Satellite aerials stand on two arms of a delivery drone, beside the motor pods. This part carries one aerial and its cover; the fleet needs 200 a year. The datum is the point on the arm's axis where two pod screws cross it, with z up.
- Arm: 28 mm tube. The M3 screws enter level from both sides into threads inside it, and may also hold this part.
- Aerial lead: 1.13 mm coax, which enters the arm through a 7 mm hole on top, at the datum. The hole continues through the pod's spigot, whose bore is 19 mm.
- Aerial: 28 mm across, 38 high, 14 g, upright, its base at z 19.
- Cover: a round hood with a foot 46 mm across and a 37.8 mm opening, also standing on z 19.
- Pod: begins 10 mm outboard of the datum. Its flat top is at z 14.

Rain runs over it, and the rotor shakes it.

The two pod screws are already there, so the part becomes a fork that sits astride the tube and shares them. Its legs are 3 mm thick and 19 mm long along the arm, which leaves 0.5 mm to the pod.

A disc 48 mm across carries the hood's foot at z 19. The disc is 4 mm thick, so it passes 1 mm above the pod's top. A raised ring, 37.6 mm across and 2 mm high, centres the hood. Inside it a 28.2 mm recess centres the aerial. Both are glued, which closes the joint against rain.

Under the fork a 6.6 mm plug drops through the 7 mm hole into the spigot. It locates the saddle and lines the hole's metal edge, so that vibration cannot chafe the coax in its 4.6 mm bore. The plug does not keep rain out: it leaves 0.2 mm all round, and water that creeps under the fork runs through this gap into the spigot, whose bore leads to the pod's electronics. A 2 mm bead of silicone therefore goes round the 7 mm hole just before the saddle is screwed down, and the fork presses it into the gap. It is a neutral-cure grade, since the acid from the common kind would attack the metal and the electronics. Whoever takes the saddle off cleans the hole and lays a new bead.

Disc, fork and hollow plug have no common direction of draw. At 200 a year sintered PA12 makes them in one piece without a mould.

CAD program (build123d, mm):

```python
"""Aerial saddle."""

from build123d import *

M3_CLEAR = 3.4
ARM_D = 28
SPIGOT_BORE = 19
COAX_HOLE = 7
COAX_WAY = 4.6
SADDLE_W, SADDLE_L, SADDLE_DROP, SADDLE_TOP, PLATFORM_D = 34, 19, 5, 19, 48
RADOME_LOW = 41
HELIX_D = 28
WALL = 1.6
GLUE_GAP = 0.2
CUT = Mode.SUBTRACT
UP = (0, 0, 1)
DOWN = (0, 0, -1)
LEFT = (1, 0, 0)
AFT = (0, 1, 0)


def seat(at, way=UP):
    """A place whose z axis points along way."""
    return Location(Plane(at, z_dir=way))


def block(x, y, z, mode=Mode.ADD):
    """A box feature; each size is a range, or a width about zero."""
    spans = [sorted(s) if isinstance(s, (tuple, list)) else (-s / 2, s / 2) for s in (x, y, z)]
    with Locations(tuple((a + b) / 2 for a, b in spans)):
        Box(*(b - a for a, b in spans), mode=mode)


def posts(points, way, diameter, length, mode=Mode.ADD):
    """Round bosses that start at the points."""
    with Locations(*[seat(p, way) for p in points]):
        Cylinder(diameter / 2, length, align=(Align.CENTER, Align.CENTER, Align.MIN), mode=mode)


def holes(points, way, diameter, depth, lead=0):
    """Holes that start at the points, with a lead-in chamfer if asked."""
    posts(points, way, diameter, depth, CUT)
    if lead:
        with Locations(*[seat(p, way) for p in points]):
            Cone(diameter / 2 + lead, diameter / 2 - lead, 2 * lead, align=(Align.CENTER, Align.CENTER, Align.MIN), mode=CUT)


def outline(points, radius=0):
    """A polygon sketch; a third number on a point is its corner radius."""
    with BuildSketch(mode=Mode.PRIVATE) as sketch:
        flat = [p[:2] for p in points]
        turn = sum(a[0] * b[1] - a[1] * b[0] for a, b in zip(flat, flat[1:] + flat[:1]))
        Polygon(*(flat if turn > 0 else flat[::-1]), align=None)
        for x, y, *own in points:
            if corner := own[0] if own else radius:
                fillet(sketch.vertices().sort_by_distance((x, y, 0))[0], corner)
    return sketch.sketch


def saddle():
    """A fork that sits on the arm at the pod's two cross screws."""
    section = [(SADDLE_W / 2, -SADDLE_DROP, 1), (SADDLE_W / 2, SADDLE_W / 2, 13), (-SADDLE_W / 2, SADDLE_W / 2, 13), (-SADDLE_W / 2, -SADDLE_DROP, 1)]
    extrude(Plane.YZ * outline(section), amount=SADDLE_L / 2, both=True)


def saddle_seat():
    holes([(-PLATFORM_D, 0, 0)], LEFT, ARM_D, 2 * PLATFORM_D)
    block(PLATFORM_D, ARM_D, (-ARM_D, 0), CUT)
    holes([(0, -SADDLE_W, 0)], AFT, M3_CLEAR, 2 * SADDLE_W)
    posts([(0, 0, SPIGOT_BORE / 2 - 1)], UP, COAX_HOLE - 0.4, 7)  # it locates the saddle and lines the hole for the aerial's lead; a bead of silicone round the hole keeps the rain out
    holes([(0, 0, 0)], UP, COAX_WAY, SADDLE_W / 2 - 1)


with BuildPart() as base:
    saddle()
    revolve(Plane.XZ * outline([(0, SADDLE_TOP - 4), (PLATFORM_D / 2 - 2, SADDLE_TOP - 4), (PLATFORM_D / 2, SADDLE_TOP - 2), (PLATFORM_D / 2, SADDLE_TOP), (0, SADDLE_TOP)]), Axis.Z)
    posts([(0, 0, SADDLE_TOP)], UP, RADOME_LOW - 2 * WALL - GLUE_GAP, 2)
    holes([(0, 0, SADDLE_TOP + 2)], DOWN, HELIX_D + GLUE_GAP, 2, lead=0.5)
    holes([(0, 0, 0)], UP, COAX_WAY, SADDLE_TOP)
    saddle_seat()

result = base.part
```
